- Links the three poles of a 400 V knife switch, so that one lever moves them all, and works a limit switch.
- Datum: the middle pole's plane, measured along the part.
- Passes through three flat plates 3.5 mm thick, at −100, 0 and +100 mm. Each has a 12.1 mm hole, 63 mm from the knives' pivot. The middle plate is the hand lever.
- The limit switch's plunger, 8 mm across, is at −136 mm. With the switch shut, the part must hold it pressed in.
- The lever can put 46 N·m on the switch, a third for each pole.
- Swings 65° about the pivot.
- 400 V between neighbouring poles. Live knives pass below, with their edges 23.5 mm from the holes' centres.
- Room: guard walls at −200 and +160 mm.
- Dry cabinet, −45 to +40 °C.
- 300 a year.

The part ties three live poles together, so it has to insulate and still be stiff. Glass-epoxy rod does both. It comes ground to size and only needs sawing.

**Diameter.** 12 mm fits the plates' holes with 0.1 mm, a good gap for glue. Each outer pole takes 46 / 3 = 15.3 N·m, which is 15,300 / 63 = 243 N on the rod. Over 100 mm that bends it with 243 × 100 / 170 = 143 MPa at the lever. Glass-epoxy bears more than twice that. A 9 mm rod would see 340 MPa.

**Length.** 255 mm, and not symmetrical:
- The left end reaches −145 mm, 5 mm past the plunger's edge, so the rod itself works the limit switch and no extra finger is needed.
- The right end stops at 110 mm, 8 mm outside the last plate, which leaves room for a fillet of glue.

The rod's underside stays 17.5 mm from the knives' edges. It is round and plain, so the plates can slide to their places before the glue sets.

The part in build123d (millimetres):

```python
"""Crossbar."""

from build123d import *

SWITCH_PITCH = 100
HANDLE_SWITCH_AT = (-136, 2)


def boss(d, span, spots=((0, 0),), axis="Z", mode=Mode.ADD):
    """Cylinders along an axis; spots are the two other coordinates, in the order x, y, z."""
    middle = sum(span) / 2
    centres = [{"X": (middle, u, v), "Y": (u, middle, v), "Z": (u, v, middle)}[axis] for u, v in spots]
    with Locations(*centres):
        Cylinder(d / 2, abs(span[1] - span[0]), rotation={"X": (0, 90, 0), "Y": (90, 0, 0), "Z": (0, 0, 0)}[axis], mode=mode)


with BuildPart() as part:
    boss(12, (HANDLE_SWITCH_AT[0] - 9, SWITCH_PITCH + 10))

result = part.part
```
